This is the rear half of a robot's upright body skin; it meets the front half on the plane through the mast's axis. Heights are from the floor, depths from that axis. Flat side covers, outer faces 143 mm from centre, have edges of 150.5 mm radius about heights 488 and 733, cut off level at 363. Under each, a 3 mm ledge is bonded to the skin at height 360. Below, the skin meets a neck 270 mm across; on top, a 112 mm collar on the axis and a 19 mm button 77 mm left of centre, 5 mm ahead of the seam.

A 32 mm filler pipe, 30 mm right of centre, passes depth 110, height 646, rising outward at 30 degrees. A G1/2 drain valve points 28 degrees downward at depth 158, height 403. Screen cables leave at depth 140, height 846. Staff push and knock it, and peroxide may drip on it. Output is 150 a year.

A skin this large, at 150 a year, calls for vacuum forming: one cheap mould and 3 mm ABS, which can be bonded, filled and painted. The 3 mm is the wall left after forming: over a mould with closed sides, about 0.17 m² of sheet stretches to 0.39 m², 2.3 times, so the sheet must start near 7 mm. Splitting the body at the mast's axis lets each half leave its mould, though the top has no draft right at the seam.

The back stands 180 mm from the axis. It is crowned to a 1,000 mm radius across, since a domed sheet resists denting better than a flat one, and turns through 36 mm corners into sloping flanks. These flanks give draft and end about 1 mm proud of the side covers' round edges. Under the covers' level edges they run on to height 360 and stand up to 15 mm proud, which makes a lip that the ledges close.

The cover openings have a radius of 151 mm, 0.5 mm clear of the covers. The neck opening is 270.8 mm. Routing and drilling then add a 32.5 mm filler hole, 21.5 mm for the valve, 40 mm for the cables, and this half's share of the openings for collar and button. Each half is trimmed 0.075 mm short of the seam for the glue line.

The part in CadQuery (millimetres):

```python
"""Rear shell."""

import math
import cadquery as cq

WALL = 3  # formed ABS shells and flat covers
BOND = 0.15  # glue line


def polar(r, angle):
    return r * math.cos(math.radians(angle)), r * math.sin(math.radians(angle))


NECK_R = 135
NECK_Z = 294
NECK_PLAY = 0.4
BODY_R, ARC_LOW, ARC_HIGH = 180, 488, 733
CROWN_R, CROWN_X, CORNER_R, FLANK = 1000, 114, 36, 58
COVER_R = 151
LEDGE_Z = 360
SCREEN_ANGLE = 39
STOP_AT, STOP_D = (77, -5), 19
SUMP_Z = 415
FILL_ANGLE = 30
FILL_D = 32
FILLER = cq.Plane(origin=(-30, 110, 646), xDir=(1, 0, 0), normal=(0, *polar(1, FILL_ANGLE)))
VALVE_DEPTH = 26
COLLAR_D = 112


def rod(d, z0, z1, at=(0, 0)):
    return cq.Workplane("XY", origin=(*at, z0)).circle(d / 2).extrude(z1 - z0)


def stadium(r, floor, width):
    """The side outline of the body at radius r, cut off below floor, as a block across the body."""
    return (
        cq.Workplane("YZ", origin=(-width / 2, 0, (ARC_LOW + ARC_HIGH) / 2))
        .slot2D(ARC_HIGH - ARC_LOW + 2 * r, 2 * r, 90)
        .extrude(width)
        .cut(cq.Workplane("XY", origin=(0, 0, floor - 100)).rect(2 * width, 4 * r).extrude(100))
        .edges("|X")
        .edges("<Z")
        .fillet(12)
    )


def body_seat(x, angle, lift=0, z=ARC_HIGH):
    """A place on the body's crown; angle runs from the rear (0) over the top to the front (180)."""
    lean = math.degrees(math.asin(x / CROWN_R))
    return (
        cq.Location((0, 0, z), (1, 0, 0), angle - 90)
        * cq.Location((0, 0, BODY_R - CROWN_R), (0, 1, 0), lean)
        * cq.Location((0, 0, CROWN_R + lift))
    )


STOP = body_seat(STOP_AT[0], 90 - math.degrees(math.asin(STOP_AT[1] / BODY_R)))
VALVE = body_seat(0, -math.degrees(math.asin((ARC_LOW - SUMP_Z) / (BODY_R - VALVE_DEPTH))), z=ARC_LOW)
REAR_HOLES = [(body_seat(0, SCREEN_ANGLE), 40), (VALVE, 21.5)]

CROWN_TURN = math.degrees(math.asin(CROWN_X / CROWN_R))
CORNER = cq.Vector(0, BODY_R - CROWN_R) + cq.Vector(*polar(CROWN_R - CORNER_R, 90 - CROWN_TURN))


def body_section(inset, z):
    """Across the body's ring: a crown, two round corners and two flanks."""
    r = CORNER_R - inset
    a = CORNER + cq.Vector(*polar(r, 90 - CROWN_TURN))
    mid = CORNER + cq.Vector(*polar(r, 90 - (CROWN_TURN + FLANK) / 2))
    b = CORNER + cq.Vector(*polar(r, 90 - FLANK))
    c = b + cq.Vector(*polar(42, -FLANK))
    right = [(p.x, p.y) for p in (a, mid, b, c)] + [(c.x + 35, 0)]
    left = [(-x, y) for x, y in right]
    return (
        cq.Workplane("XY", origin=(0, 0, z))
        .moveTo(*left[0])
        .threePointArc((0, BODY_R - inset), right[0])
        .threePointArc(right[1], right[2])
        .lineTo(*right[3])
        .lineTo(*right[4])
        .lineTo(*left[4])
        .lineTo(*left[3])
        .lineTo(*left[2])
        .threePointArc(left[1], left[0])
        .close()
    )


def body_form(inset):
    """The rear half of the body as a solid."""
    return (
        body_section(inset, ARC_LOW)
        .extrude(ARC_HIGH - ARC_LOW)
        .union(body_section(inset, ARC_LOW).revolve(90, (0, 0, 0), (-1, 0, 0)))
        .union(body_section(inset, ARC_HIGH).revolve(90, (0, 0, 0), (1, 0, 0)))
    )


STOP_HOLE = (STOP * cq.Location((0, 0, -WALL / 2))).toTuple()[0]
TOP_HOLES = [((0, 0), COLLAR_D + 0.2), (STOP_HOLE[:2], STOP_D + 0.6)]

opening = stadium(COVER_R, LEDGE_Z, 440)
front = cq.Workplane("XY").box(500, 50, 1200, centered=(True, False, False)).translate((0, BOND / 2 - 50, 0))

part = (
    body_form(0)
    .cut(body_form(WALL))
    .cut(front)  # the body is bonded from two halves
    .cut(opening)
    .cut(rod(2 * (NECK_R + NECK_PLAY), NECK_Z, ARC_LOW))
)
for at, d in TOP_HOLES:
    part = part.cut(rod(d, ARC_HIGH, ARC_HIGH + BODY_R + 5, at))
for place, d in REAR_HOLES:
    part = part.cut(cq.Workplane(cq.Plane(place)).cylinder(16, d / 2))
part = part.cut(cq.Workplane(FILLER).workplane(offset=50).circle((FILL_D + 0.5) / 2).extrude(70))

result = part
```
